Floor of a spraying drone's body; a matching plate lies 50 mm above. Datum: centre, x across, y along. Positions repeat in all four quarters unless noted.
- Shared outline: corners (0,284) (141,274) (235,180) (227,110) (162,110) (160,78) (113,31); radii 800, 50, 9, 9, 8, 9, 8.
- Arm brackets on the 45° diagonals: M5 at radii 247, 265, 283, 19 mm either side. Each bracket pulls outward with 5.5 kN.
- M4, pillars and spars: (208,130) (70,262) (93,0) (93,54) (93,108).
- M4, legs: (98.7,177.2) (129.1,156.2) (113.4,198.6) (143.9,177.6).
- M3: (44,128) (44,216) (66,0) (66,88).
- M12 cable fittings, once each: (76,212) (40,245).
- Wall tabs, 14 x 2 mm: (89.2,273.2) at -4°, (168.7,240) at -45°, (226.7,147) at 83.5°, (190.4,114.5) at 0°, (132.1,56.5) at 45°, (108.5,0) at 90°.
- Leaked rain must drain at nose and tail.
- Outdoors, crop chemicals; 200 yearly.

The plate is a tension sheet with many holes and no height of its own, so I laser cut it flat from 6061-T6 and anodise it against the chemicals. One program cuts outline, slots and holes together, which keeps them in line with the upper plate.

Thickness follows from the arm brackets. 5.5 kN over six M5 screws is 0.92 kN each, and on 5 x 3 mm of plate that bears with 61 MPa. So 3 mm is enough.

Screw holes have normal clearance: 5.5, 4.5 and 3.4 mm. The cable fittings get 12.2 mm holes. The wall slots are 15.2 x 2.9 mm, so bent sheet walls still drop in, and 3 mm of metal stays between slot and edge.

Four 6 mm weep holes at (118,263) and its mirror points let water out at nose and tail. There is no large opening, so the pull between opposite arms runs straight through the sheet.

CAD program (FreeCAD, mm):

```python
"""Lower plate."""

import math
import FreeCAD as App
import Part
from FreeCAD import Vector


def sin(degrees):
    return math.sin(math.radians(degrees))


def cos(degrees):
    return math.cos(math.radians(degrees))


def tan(degrees):
    return math.tan(math.radians(degrees))


CLEAR = {3: 3.4, 4: 4.5, 5: 5.5}  # clearance holes, ISO 273
SIDES = (1, -1)
QUARTERS = [(1, 1), (-1, 1), (-1, -1), (1, -1)]
ARM_Z = 615  # plane of arms and booms
ARM_ANGLES = (45, 135, 225, 315)
PIVOT_R = 311
PLATE, GAP = 3, 50
FLOOR_Z = ARM_Z - GAP / 2
BELLY_Z = FLOOR_Z - PLATE
OUTLINE = [(0, 284), (141, 274), (235, 180), (227, 110), (162, 110), (160, 78), (113, 31)]  # a quarter, nose to waist
OUTLINE_R = [800, 50, 9, 9, 8, 9, 8]
WALL, WALL_INSET, WALL_BEND = 2, 3.5, 2  # sheet, its place inside the plates' edge, inside radius
TAB, TAB_PLAY, TAB_END_PLAY = 14, 0.45, 0.6
WEEP_D, WEEP_X, WEEP_Y = 6, 118, 263  # what gets past the canopy's gasket runs out at nose and tail, clear of boards, buttons and filler
SPAR_X = 82
SPAR_HOLE_OFF, SPAR_HOLES = 11, (-108, -54, 0, 54, 108)
RIM_PILLARS = [(208, 130), (70, 262)]
ROOT_W = 50
ROOT_HOLES_X = (-64, -46, -28)
ROOT_HOLES_Y = 19
SKID_D = 20
TRACK, LEAN, RAKE, LEG_Y = 750, 23.5, 30, 181.5
SKID_H = (BELLY_Z - SKID_D / 2) / cos(LEAN)  # in the skid's own plane
LEG_X = TRACK / 2 - SKID_H * sin(LEAN)
LEG_HEADING = math.degrees(math.atan2(sin(RAKE), sin(LEAN) * cos(RAKE)))
MOUNT_HOLES = [(x, y) for x in (-18, 8) for y in (-18.5, 18.5)]
TRAY_HOLES = [(x, y) for x in (-66, 66) for y in (-88, 0, 88)]
BOARD_Y = -172
BOARD_HOLES = 44
STANDOFF = 10
BOARD_Z = FLOOR_Z + STANDOFF
LEAD_HOLE_AT = (-76, -212)
WHIP_AT = (40, 245)
GLAND_AT = (-LEAD_HOLE_AT[0], -LEAD_HOLE_AT[1])
GLAND_HOLE = 12.2


def inset(points, by):
    """A polygon that runs anticlockwise, moved inward with mitred corners."""
    out = []
    for k, p in enumerate(points):
        before = p - points[k - 1]
        after = points[(k + 1) % len(points)] - p
        a, b = (Vector(-v.y, v.x, 0).normalize() for v in (before, after))
        out.append(p + (a + b) * (by / (1 + a.dot(b))))
    return out


def turn_at(points, k):
    """Degrees by which a polygon turns left at a corner."""
    a, b = points[k] - points[k - 1], points[(k + 1) % len(points)] - points[k]
    return math.degrees(math.atan2(a.cross(b).z, a.dot(b)))


def straights(points, radii, closed=True):
    """The ends of what stays straight of each side once the corners are rounded."""
    n = len(points)
    cut = [r and r * tan(abs(turn_at(points, k)) / 2) for k, r in enumerate(radii)]
    ways = [(points[(k + 1) % n] - points[k]).normalize() for k in range(n if closed else n - 1)]
    return [(points[k] + way * cut[k], points[(k + 1) % n] - way * cut[(k + 1) % n]) for k, way in enumerate(ways)]


def rounded(points, radii):
    """Lines and arcs along a polygon with rounded corners."""
    sides, edges = straights(points, radii), []
    for k, (a, b) in enumerate(sides):
        corner = (k + 1) % len(points)
        c = sides[corner][0]
        chord_mid = (b + c) * 0.5
        rise = radii[corner] * (1 - cos(turn_at(points, corner) / 2))
        arc_mid = chord_mid + (points[corner] - chord_mid).normalize() * rise
        edges.append(Part.LineSegment(a, b).toShape())
        edges.append(Part.Arc(b, arc_mid, c).toShape())
    return edges


LEFT_HALF = [(-x, y) for x, y in OUTLINE] + [(-x, -y) for x, y in OUTLINE[:0:-1]]
PLAN = [Vector(s * x, s * y, 0) for s in SIDES for x, y in LEFT_HALF]
PLAN_R = (OUTLINE_R + OUTLINE_R[:0:-1]) * 2


def plan():
    """The body's outline."""
    return Part.Face(Part.Wire(rounded(PLAN, PLAN_R)))


def wall_line(kind):
    """Corners and radii of the middle of the left "side" wall or the rear "end" wall, from root bracket to root bracket."""
    line = inset(PLAN, WALL_INSET + WALL / 2)
    beside = ROOT_W / 2 + TAB_PLAY
    reach = line[2].dot(Vector(-cos(45), sin(45), 0))
    ends = [Vector(-(reach + v) * cos(45), (reach - v) * sin(45), 0) for v in (beside, -beside)]
    if kind == "side":
        return [ends[0], *line[2:12], Vector(ends[0].x, -ends[0].y, 0)], [0, *[WALL_BEND + WALL / 2] * 10, 0]
    radii = [r - WALL_INSET - WALL / 2 for r in (OUTLINE_R[1], OUTLINE_R[0], OUTLINE_R[1])]
    return [Vector(-ends[1].x, ends[1].y, 0), line[-1], line[0], line[1], ends[1]], [0, *radii, 0]


def at(x, y, z=0, angle=0):
    """A place, turned about the vertical."""
    return App.Placement(Vector(x, y, z), App.Rotation(Vector(0, 0, 1), angle))


TABBED = {"side": (1, 2, 4, 5, 6, 8, 9), "end": (0, 1, 2, 3)}  # the straights that carry a tab on each edge


def tabs(kind):
    sides = straights(*wall_line(kind), closed=False)
    return [at((a.x + b.x) / 2, (a.y + b.y) / 2, angle=math.degrees(math.atan2(b.y - a.y, b.x - a.x))) for a, b in (sides[k] for k in TABBED[kind])]


HALVES = [at(0, 0), at(0, 0, angle=180)]
ROOTS = [at(0, 0, angle=a) * at(PIVOT_R, 0, ARM_Z) for a in ARM_ANGLES]
MOUNTS = [at(sx * LEG_X, sy * LEG_Y, BELLY_Z, math.degrees(math.atan2(sy * sin(LEG_HEADING), sx * cos(LEG_HEADING)))) for sx, sy in QUARTERS]
BOARDS = [half * at(0, BOARD_Y, BOARD_Z) for half in HALVES]


def plan_of(places):
    return [(p.Base.x, p.Base.y) for p in places]


ROOT_SCREWS = plan_of(root * at(x, s * ROOT_HOLES_Y) for root in ROOTS for x in ROOT_HOLES_X for s in SIDES)
LEG_PILLARS = plan_of(mount * at(*hole) for mount in MOUNTS for hole in MOUNT_HOLES)
EDGE_PILLARS = [(sx * x, sy * y) for sx, sy in QUARTERS for x, y in RIM_PILLARS]
WEEP_HOLES = [(sx * WEEP_X, sy * WEEP_Y) for sx, sy in QUARTERS]
SPAR_SCREWS = [(s * (SPAR_X + SPAR_HOLE_OFF), y) for s in SIDES for y in SPAR_HOLES]
BOARD_POSTS = plan_of(board * at(sx * BOARD_HOLES, sy * BOARD_HOLES) for board in BOARDS for sx, sy in QUARTERS)


def plate_solid(holes):
    """What both plates share: outline, wall slots and the screws that join them; holes: {diameter: places}."""
    length, width = TAB + 2 * TAB_END_PLAY, WALL + 2 * TAB_PLAY
    slot = Part.makeBox(length, width, PLATE + 2, Vector(-length / 2, -width / 2, -1))
    cutters = [slot.transformed((half * tab).toMatrix()) for half in HALVES for kind in TABBED for tab in tabs(kind)]
    for d, places in [(CLEAR[5], ROOT_SCREWS), (CLEAR[4], LEG_PILLARS + EDGE_PILLARS + SPAR_SCREWS), *holes.items()]:
        cutters += [Part.makeCylinder(d / 2, PLATE + 2, Vector(x, y, -1)) for x, y in places]
    return plan().extrude(Vector(0, 0, PLATE)).cut(cutters)


plate = plate_solid({CLEAR[3]: BOARD_POSTS + TRAY_HOLES, WEEP_D: WEEP_HOLES, GLAND_HOLE: [GLAND_AT, WHIP_AT]})

result = plate
Part.show(result)
```
